Two tapered roller bearings hold an upright gear shaft in a robot's elbow, and this piece keeps their outer rings in the housing from below. Take the housing's face round the bearing bore as datum. The bore is 35 mm, and the lower outer ring starts 1.75 mm inside it, and above it a spacer and the upper outer ring reach to a shoulder; rollers and cage need a clear opening of 31 mm. Three M4 threads lie on a 48 mm circle, in a recess 88 mm across. A gear 83 mm in diameter turns on the same shaft with its face 8 mm below the datum, and its 21 mm hub passes up through this piece. Gear thrust is estimated at 2.5 kN at peak. It runs in oil, and 800 are made a year.

With only 8 mm between housing and spinning gear, I make the plate 3.9 mm thick, 4 mm with the gap above it, and sink the three M4 screws flush, which leaves 4 mm clear. Ordinary heads, 4 mm high, would touch the gear.

A spigot of 34.8 mm enters the bearing bore and presses on the outer ring. It is made 2.2 mm high, and faced at assembly until it stands 0.1 mm higher than the ring's measured depth, so it bears before the plate meets the housing. A fixed height of 1.85 mm would suit only a ring at its nominal depth of 1.75 mm: each outer ring may be 0.12 mm narrow, so the lower one may lie 1.99 mm deep, 0.14 mm out of such a spigot's reach, and the shaft could then shift under thrust. At nominal sizes 0.35 mm comes off, and the end's chamfers with it, so its edges are broken again after facing. The hole is 31 mm, for the cage and for the gear's hub.

The thrust comes to about 0.8 kN on each screw, which an M4 holds easily. An outside of 60 mm leaves metal round the countersinks. It is a lathe part in C45, drilled on the mill and blackened.

The model, in build123d:

```python
"""J4 retainer."""

import math
from functools import cache
from build123d import *

SIDES = {"+x": (1, 0, 0), "-x": (-1, 0, 0), "+y": (0, 1, 0), "-y": (0, -1, 0), "+z": (0, 0, 1), "-z": (0, 0, -1)}


def point(axis, level, u, v):
    """The point at that level along an axis; u and v are the two other coordinates, in the order x, y, z."""
    return Vector({"x": (level, u, v), "y": (u, level, v), "z": (u, v, level)}[axis[-1]])


def polar(radius, angle, centre=(0, 0)):
    return centre[0] + radius * math.cos(math.radians(angle)), centre[1] + radius * math.sin(math.radians(angle))


def bearing_of(a, b):
    """The angle at which b lies, seen from a."""
    return math.degrees(math.atan2(b[1] - a[1], b[0] - a[0]))


def circle_of(radius, count, start=0, centre=(0, 0)):
    return [polar(radius, start + 360 * k / count, centre) for k in range(count)]


def place(side, level, spot=(0, 0), angle=0):
    """A place on a face that looks to that side: its z stands out of the face, and its x lies at the angle."""
    return Plane(point(side, level, *spot), x_dir=point(side, 0, *polar(1, angle)), z_dir=SIDES[side]).location


def on(side, level, spots):
    return [place(side, level, spot) for spot in spots]


CLEARANCE = {3: 3.4, 4: 4.5, 5: 5.5, 6: 6.6, 8: 9, 10: 11, 12: 13.5, 16: 18}
LEAD_IN = 0.5  # the usual chamfer; this piece has 0.3
NIP = 0.1  # a clamp ring bears on its bearing this much before it meets the housing
J4_CUP_SET_BACK = 1.75
FACING_STOCK = 0.35  # on the spigot's end: faced at assembly to stand NIP higher than the cup's measured depth
J4_RETAINER_SPOTS = circle_of(24, 3)


def outline(axis, level, runs):
    """A face from (start, middle, end) arcs, or single corners, joined by straight lines."""
    runs = [[point(axis, level, *p) for p in run] for run in runs]
    edges = []
    for run, after in zip(runs, runs[1:] + runs[:1]):
        if len(run) == 3:
            edges.append(Edge.make_three_point_arc(*run))
        edges.append(Edge.make_line(run[-1], after[0]))
    return Face(Wire(edges))


def section(axis, level, corners, inset=0):
    """A face across an axis through corners (u, v, radius), counter-clockwise, drawn in by inset."""
    runs = []
    for before, corner, after in zip(corners[-1:] + corners[:-1], corners, corners[1:] + corners[:1]):
        way_in = bearing_of(before, corner)
        turn = (bearing_of(corner, after) - way_in + 180) % 360 - 180
        half, hand = math.radians(turn / 2), math.copysign(1, turn)
        tip = polar(inset / math.cos(half), way_in + turn / 2 + 90, corner)
        if len(corner) == 2 or not corner[2]:
            runs.append([tip])
            continue
        r = max(corner[2] - hand * inset, corner[2] / 2)
        centre = polar(r / math.cos(half), way_in + turn / 2 + 90 * hand, tip)
        runs.append([polar(r, way_in - 90 * hand + turn * k, centre) for k in (0, 0.5, 1)])
    return outline(axis, level, runs)


def turned(profile, at=Location(), mode=Mode.ADD):
    """Revolves corners (radius, z) about the z of a place."""
    revolve(at * section("y", 0, profile), Axis(at), mode=mode)


def stepped(outside, inside=(), edge=LEAD_IN):
    """The profile of a turned piece from (diameter, z from, z to) steps, with a chamfer on each outer corner."""
    corners = [(d / 2, z) for d, *ends in outside for z in ends]
    corners += [(d / 2, z) for d, *ends in inside for z in ends][::-1] or [(0, outside[-1][2]), (0, outside[0][1])]
    profile = []
    for before, corner, after in zip(corners[-1:] + corners[:-1], corners, corners[1:] + corners[:1]):
        outer = (bearing_of(corner, after) - bearing_of(before, corner)) % 360 < 180
        if edge and outer and corner[0] and min(math.dist(before, corner), math.dist(corner, after)) > 2.5 * edge:
            profile += [polar(edge, bearing_of(corner, before), corner), polar(edge, bearing_of(corner, after), corner)]
        else:
            profile.append(corner)
    return profile


def countersunk(places, size, grip):
    with Locations(*places):
        CounterSinkHole(CLEARANCE[size] / 2, 1.12 * size, grip, 90)


@cache
def make_j4_retainer():
    """Its spigot bears on the lower cup. z = 0 is its underside, toward the gear; the housing's face is at z = 4."""
    with BuildPart() as part:
        turned(stepped([(60, 0, 4 - NIP), (34.8, 4 - NIP, 4 + J4_CUP_SET_BACK + FACING_STOCK)], [(31, 0, 4 + J4_CUP_SET_BACK + FACING_STOCK)], 0.3))
        countersunk(on("-z", 0, J4_RETAINER_SPOTS), 4, 4)
    return part.part


result = make_j4_retainer()
```
